Cabinet doors on a mobile robot are locked by one M4 screw through the bottom of the door's pull, and this part gives that screw its thread behind the door. It joins to the side of a steel post 25.4 mm deep, and the back of the pull, which the screw draws against this part, lies 14.5 mm behind the post's front face. On two of the doors the post's side is 29.6 mm from the screw's axis, on the other two 45.6 mm. Someone tugging at a locked door may pull with 150 N. One robot has four such places, which makes 800 a year, and a single shape for all of them is wanted.

I make the distances to both kinds of post into the two ends of one strip. It is 75.2 mm long, with its hole 29.6 mm from one end and 45.6 mm from the other; turned round, it fits the other door. The end that isn't welded simply stands free.

The strip is laser-cut S235, 20 mm high and 4.76 mm thick, which holds nearly seven turns of M4 thread without a nut and still lies within the post's depth. The longer reach is the worse case: 150 × 45.6 / (20 × 4.76² / 6) = 91 MPa at the weld, well under the steel's 235 MPa. The thread is drilled and tapped after welding, so the screw meets it square.

The model, in build123d:

```python
"""Door stay. Welded to a post, behind a door's pull; either end may be at the post.
The screw's axis is at x = y = 0; z = 0 is the face against the pull, 14.5 behind the post's front face."""

import math
from build123d import *

FLOOR_T = 4.76
HIGH = (Align.CENTER, Align.CENTER, Align.MAX)
CUT = Mode.SUBTRACT
HALF_L = 560
TUBE = 25.4
CABINET_R = 40
BAY_X = 106
BAY_DOOR = (-507, -130, 408, 803)
MID_DOOR = (-77, 77, 411, 833)
PULL_IN = 42
WIDE = 50.8
SIDE_RAIL = HALF_L - CABINET_R


def level(z):
    return Pos(0, 0, z)


def lifted(places, by):
    return [place * Pos(0, 0, by) for place in places]


def outline(points):
    """A face through (x, y) points. A third number rounds that corner, or chamfers it if negative."""
    spots, edges, ends = [Vector(*p[:2]) for p in points], [], []
    for k, (point, spot) in enumerate(zip(points, spots)):
        size = point[2] if len(point) > 2 else 0
        back, ahead = (spots[k - 1] - spot).normalized(), (spots[(k + 1) % len(spots)] - spot).normalized()
        half = math.radians(back.get_angle(ahead)) / 2
        reach = size / math.tan(half) if size > 0 else -size
        a, b = spot + back * reach, spot + ahead * reach
        if size > 0:
            edges.append(Edge.make_three_point_arc(a, spot + (back + ahead).normalized() * size * (1 / math.sin(half) - 1), b))
        elif size < 0:
            edges.append(Edge.make_line(a, b))
        ends.append((a, b))
    edges += [Edge.make_line(b, a) for (_, b), (a, _) in zip(ends, ends[1:] + ends[:1]) if (a - b).length > 1e-6]
    return Face(Wire(edges))


def oblong(x0, x1, y0, y1, r=0):
    return [(x0, y0, r), (x1, y0, r), (x1, y1, r), (x0, y1, r)]


def slab(points, t, face=Location(), mode=Mode.ADD):
    """Extrudes an outline from a face, by t along its z."""
    extrude(face * outline(points), amount=t, dir=Plane(face).z_dir, mode=mode)


def holes(places, d, depth, above=0):
    with Locations(*lifted(places, above)):
        Cylinder(d / 2, depth + above, align=HIGH, mode=CUT)


STAY_REACH = {"Bay door": BAY_DOOR[0] + PULL_IN + SIDE_RAIL - TUBE, "Middle door": MID_DOOR[0] + PULL_IN + BAY_X - WIDE / 2}

with BuildPart() as stay:
    slab(oblong(-STAY_REACH["Bay door"], STAY_REACH["Middle door"], -10, 10), -FLOOR_T)
    holes([level(0)], 4, FLOOR_T)

result = stay.part
```
